This is the front cover of a feeder's base, facing the operator. Datum: middle of the base and underside of its bottom plate, in mm.

The cover fits between two side panels whose inner faces are 342.8 apart. The deck's upper face is at 61.96, and bags slide over it, so the cover must stay below. Frame bars behind it have M4 threads at x 0 and ±145.5, at heights 7 and 54.9.

Blocks behind the corners carry air fittings, all swivel elbows, that must tighten on the blocks themselves. M5 fittings, 8 across flats, are at x ±163, heights 22 and 40. G1/8 fittings, 13 across flats, are at x ±148, height 31.

There is no working load, only knocks and damp wiping. The panel comes off for service. 120 a year.

Nothing here needs a bend, because the frame bars behind already hold the panel flat. It is laser-cut from 1.5 mm stainless 304, which stands wiping and knocks.

The blank is 342.2 × 61.7 mm. That leaves 0.3 mm to each side panel and puts the top edge 0.3 mm below the deck, so a bag cannot catch on it. Six 4.5 mm holes take the M4 screws.

The port holes follow the fittings' corners, not their threads. A hexagon 8 mm across flats measures 9.2 mm over its corners and gets a 10.5 mm hole; one of 13 mm measures 15 mm and gets 16 mm. Each fitting's hexagon then passes through and seals on its block. The elbow in front of it is too long to pass, so all six fittings are unscrewed before the panel comes off for service. The narrowest strip left, beside the outer ports, is 2.9 mm.

CAD program (build123d, mm):

```python
"""Loading panel, drawn lying flat: x from the middle of the base, y up from the underside of the bottom plate, z toward the operator."""

from build123d import *

G18 = 9.728  # ISO 228 G1/8
CLEAR = {2.5: 2.9, 3: 3.4, 4: 4.5, 5: 5.5, 6: 6.6}
BASE_W = 346
FOOT_H = 11
PLATE_T, PANEL_T = 3.04, 1.52
BAR = 19.05
FRAME_W, FRAME_H = 15.875, 7.938  # bars behind the panels
BLOCK_H = 40  # corner blocks between the upper and lower bars
BASE_H = 2 * (PLATE_T + FRAME_H) + BLOCK_H
FLOOR_Z = FOOT_H + PLATE_T
BLOCK_Z = FLOOR_Z + FRAME_H
POST_X = (BASE_W - BAR) / 2
SIDE_X = POST_X + FRAME_W / 2  # inner face of the side panels
PLATE_GAP = 0.3
PLATE_W = 2 * (SIDE_X - PLATE_GAP)
PANEL_H = BASE_H - PLATE_GAP
END_SCREW_XS = (-145.5, 0, 145.5)
PANEL_SCREW_ZS = (PLATE_T + FRAME_H / 2, BASE_H - PLATE_T - FRAME_H / 2)
PORTS = [(163, 29, 5), (163, 11, 5), (148, 20, G18)]  # x, height on the block, thread: out, back, vacuum
PORT_CLEAR = {5: 10.5, G18: 16}
END_PANEL_HOLES = [(x, z, CLEAR[4]) for x in END_SCREW_XS for z in PANEL_SCREW_ZS]
LOADING_HOLES = END_PANEL_HOLES + [(s * x, BLOCK_Z - FOOT_H + z, PORT_CLEAR[d]) for s in (-1, 1) for x, z, d in PORTS]
CUT = Mode.SUBTRACT


def sheet_outline(plane, size, centre, holes):
    """A rectangular blank with round holes (x, y, d)."""
    with BuildSketch(plane) as blank:
        with Locations(centre):
            Rectangle(*size)
        for x, y, d in holes:
            with Locations((x, y)):
                Circle(d / 2, mode=CUT)
    return blank.sketch


with BuildPart() as panel:
    extrude(sheet_outline(Plane.XY, (PLATE_W, PANEL_H), (0, PANEL_H / 2), LOADING_HOLES), PANEL_T)

result = panel.part
```
